- Clamps a carbon propeller to its motor and spreads the pressure of the screws over the laminate.
- Propeller hub: 36 mm across, 8 mm thick, with a 10 mm bore and four 3.4 mm holes on a 20 mm circle.
- Motor: four M3 threads on the same circle, usable to 7 mm deep. Its 10 mm pilot ends 2.5 mm below the hub's outer face.
- Load: about 82 N of thrust, which on the upper rotors pulls the propeller off the motor, and 3 N m of torque.
- Turns at up to 4,000 rpm, so it must not add imbalance.
- Rain, spray and sun.
- 480 a year.

At 4,000 rpm the simplest balanced shape is a round disc with its holes placed evenly. Laser cutting makes it from 2 mm 6061-T6 sheet with no tool, and anodising protects it.

The disc is 30 mm across. That leaves 3.3 mm of metal outside each screw hole and keeps the edge 3 mm inside the hub's.

The four 3.4 mm holes repeat the hub's circle. Torque puts 3 N m / 0.01 m / 4 = 75 N on each screw, if friction under the clamped hub carries none of it.

Two millimetres also suits a standard screw. An M3 × 16 passes cap and hub, 10 mm together, and enters the motor by 6 mm, short of the thread's end. The disc has a 6 mm hole in its middle.

The model, in CadQuery:

```python
"""Propeller cap."""

import cadquery as cq

CLEAR = {3: 3.4, 4: 4.5, 5: 5.5}
PLATE_T = 2
PROP_PCD = 20
CAP_D = 30

result = (
    cq.Workplane("XY")
    .circle(CAP_D / 2)
    .circle(6 / 2)
    .polarArray(PROP_PCD / 2, 0, 360, 4)
    .circle(CLEAR[3] / 2)
    .extrude(PLATE_T)
)
```
